The rear caster of a delivery robot hangs on an arm that rocks a few degrees as the floor changes. This pin is the arm's hinge, fixed at one end only.

Measured outward from the supporting tower's face, in mm:

- Tower: aluminium, 20 thick, with a reamed 16 bore right through.
- Arm: 64 over the flanges of its two bronze bushes; flanges 25 across, bores 15.975 once pressed in. It needs 0.3 of end play.
- Outer end: a 25 mm collar with a recess 16.2 wide and 1.5 deep is drawn on by an M6 screw.
- Loads: 500 N upward at 34, together with 2.2 kN fore and aft at 21.5, for a moment.
- Greased, slow swinging, indoors.
- 400 a year, and no play at the tower for the robot's life.

A cantilever with bronze running on it wants a hard, smooth journal, so the pin is C45, turned, hardened and ground.

The inner end is 19 mm long. Over 16 mm of that it measures 16.05 mm, a 0.05 mm press in the tower, with a tapered lead to start it straight. A flange, 25 x 2 mm, seats on the tower's face and gives the first bush flange its thrust face.

The journal is 15.93 mm, for 0.045 mm of play in the bushes. The pin ends 67.8 mm from the tower: 2 for the flange, 64 for the arm, 0.3 of end play and 1.5 inside the collar. The collar thus clamps against the pin, not the arm. Its M6 thread is 16 mm deep.

Grinding needs run-outs beside the flange, and these 15.4 mm necks are the weakest place. The two loads bend the inner one with about 54 N m, which gives 150 MPa; C45 yields at more than twice that.

The model, in FreeCAD:

```python
"""Arm pin."""

import math
import FreeCAD as App
import Part
from FreeCAD import Vector

PITCH = {3: 0.5, 4: 0.7, 5: 0.8, 6: 1, 8: 1.25}
REAR_ARM_W = 60
PIN_BORE, PIN_D, PIN_PRESS, PIN_THREAD = 16, 15.93, 0.05, 16  # pressing closes the bush by 0.025, which leaves 0.045 of play
PIN_SPIGOT, PIN_FLANGE_T, END_PLAY = 19, 2, 0.3
RUN_OUT_D, RUN_OUT_W = 15.4, 1.5  # for the grinding wheel, on both sides of the pin's flange
BUSH_FLANGE_T = 2
THRUST_D = 25  # the flanges of pin and bush, and the collar
COLLAR_RECESS = 1.5
LEAD_IN = 0.5
ARM_PIN_L = PIN_FLANGE_T + REAR_ARM_W + 2 * BUSH_FLANGE_T + END_PLAY + COLLAR_RECESS


def half_section(points):
    """The half section of a round piece about z, from (radius, z)."""
    corners = [Vector(x, 0, z) for x, z in points]
    return Part.Face(Part.makePolygon(corners + corners[:1]))


def tapped_blind(d, thread):
    """Half section of a blind tapped hole from z = 0 downward: chamfer, thread, tap drill and its point."""
    core, deep = tap_drill(d) / 2, thread + 3 * PITCH[d]
    return [(d / 2 + LEAD_IN, 0), (d / 2, -LEAD_IN), (d / 2, -thread), (core, -thread), (core, -deep), (0, -deep - core / math.tan(math.radians(59)))]


def tap_drill(d):
    return {3: 2.5, 4: 3.3, 5: 4.2, 6: 5, 8: 6.8}[d]


length = ARM_PIN_L

seat, flange, journal, neck = (PIN_BORE + PIN_PRESS) / 2, THRUST_D / 2, PIN_D / 2, RUN_OUT_D / 2
spigot = [(0, -PIN_SPIGOT), (seat - LEAD_IN, -PIN_SPIGOT), (seat, 1.5 - PIN_SPIGOT), (seat, -RUN_OUT_W), (neck, -RUN_OUT_W), (neck, 0), (flange, 0)]
shaft = [(flange, PIN_FLANGE_T), (neck, PIN_FLANGE_T), (neck, PIN_FLANGE_T + RUN_OUT_W), (journal, PIN_FLANGE_T + RUN_OUT_W), (journal, length - LEAD_IN), (journal - LEAD_IN, length)]
section = half_section(spigot + shaft + [(x, length + z) for x, z in tapped_blind(6, PIN_THREAD)])

result = section.revolve(Vector(0, 0, 0), Vector(0, 0, 1), 360)
Part.show(result)
```
